- Clamps two bearing inner rings on the driven end of a ball screw, through a collar 17 mm across.
- Screw end: M12 × 1 thread, from 2 mm inside the collar's outer face to 9 mm beyond it. A coupling hub begins at 9 mm.
- Axial load up to 1,080 N, reversing, at up to 3,000 rpm. It must not work loose, yet has to come off for service without harm to the screw's thread.
- It turns inside a housing with 19 mm of radius round the axis. A window above it, 24 mm long, admits a spanner and a hex key.
- Its face must be square to the thread, or it bends the screw.
- 1,000 a year.

Squareness decides how it is made: thread and bearing face are cut in one chucking, from a slug of C45 hexagon bar, then blackened.

Only the end cut with the thread is sure to be square. If both ends looked alike, the nut could go on the wrong way round and bend the screw, so the other end has a turned ring groove, 1 mm wide and 0.3 mm deep at 17 mm across, as the mark that faces the coupling.

It is 8 mm long, which leaves 1 mm to the coupling. Eight turns of thread are plenty: 1,080 N over half of π × 12 × 8 mm² is about 7 MPa in shear.

To lock it I put an M4 thread through one flat at mid-length, for a set screw with a brass tip that spares the screw's thread. Flats of 22 mm leave 5 mm of wall there, so a 5 mm set screw ends flush and nothing sticks out at speed. The corners, at 25.4 mm across, clear the housing easily, and a common spanner fits. Both ends are bevelled at 30°, leaving a flat face 21 mm across that covers the collar.

The model, in build123d:

```python
"""Locknut. M12 x 1, from hexagon bar, locked by an M4 set screw."""

import math
from build123d import *

PITCH = {3: 0.5, 4: 0.7, 5: 0.8, 12: 1.5}
DRILL_POINT = 140
RUN_OUT = 3  # pitches of drilled hole under a blind thread
BREAK = 0.3  # chamfer on small mouths and on edges
LEAD_IN = 0.5  # the flat end faces stop this far inside the flats
JOURNAL_D = 12
LOCKNUT_FLATS = 22
LOCKNUT_L = 8
LOCKNUT_BEVEL = 30
MARK_D, MARK_W, MARK_DEPTH = 17, 1, 0.3  # ring groove in the end that faces the coupling; the square end, at z = 0, meets the collar
UNDER_PLANE = (Align.CENTER, Align.CENTER, Align.MAX)


def from_far(y, spots):
    return [Pos(x, y, z) * Rot(-90, 0, 0) for x, z in spots]


def outline(plane, corners):
    """A sketch through corners (u, v, radius)."""
    with BuildSketch(plane) as sketch:
        Polygon(*[corner[:2] for corner in corners], align=None)
        for u, v, radius in corners:
            if radius:
                fillet(sketch.vertices().sort_by_distance((u, v, 0))[0], radius)
    return sketch.sketch


def half_section(points):
    """A sketch through (radius, z), to be revolved about z."""
    return outline(Plane.XZ, [(r, z, 0) for r, z in points])


def hexagon(plane, flats):
    with BuildSketch(plane) as sketch:
        RegularPolygon(flats / 2, 6, major_radius=False)
    return sketch.sketch


def point_length(d):
    return d / 2 / math.tan(math.radians(DRILL_POINT / 2))


def drilled(d, depth):
    Hole(d / 2, depth)
    with Locations((0, 0, -depth)):
        Cone(0, d / 2, point_length(d), align=UNDER_PLANE, mode=Mode.SUBTRACT)


def bored(d, depth, lead_in=LEAD_IN):
    Hole(d / 2, depth)
    Cone(d / 2, d / 2 + lead_in, lead_in, align=UNDER_PLANE, mode=Mode.SUBTRACT)


def tapped(m, depth, blind=True, run_out=RUN_OUT):
    bored(m, depth, BREAK)
    if blind:
        drilled(m - PITCH[m], depth + run_out * PITCH[m])


bore, face, rim = JOURNAL_D / 2, LOCKNUT_FLATS / 2 - LEAD_IN, LOCKNUT_FLATS / 2 + 2
drop = (rim - face) * math.tan(math.radians(LOCKNUT_BEVEL))
mark_in, mark_out = (MARK_D - MARK_W) / 2, (MARK_D + MARK_W) / 2
with BuildPart() as nut:
    revolve(half_section([
        (bore, BREAK), (bore + BREAK, 0), (face, 0), (rim, drop), (rim, LOCKNUT_L - drop), (face, LOCKNUT_L),
        (mark_out, LOCKNUT_L), (mark_out, LOCKNUT_L - MARK_DEPTH), (mark_in, LOCKNUT_L - MARK_DEPTH), (mark_in, LOCKNUT_L),
        (bore + BREAK, LOCKNUT_L), (bore, LOCKNUT_L - BREAK),
    ]))
    extrude(hexagon(Plane.XY, LOCKNUT_FLATS), LOCKNUT_L, mode=Mode.INTERSECT)
    with Locations(from_far(LOCKNUT_FLATS / 2, [(0, LOCKNUT_L / 2)])):
        tapped(4, LOCKNUT_FLATS / 2, blind=False)

result = nut.part
```
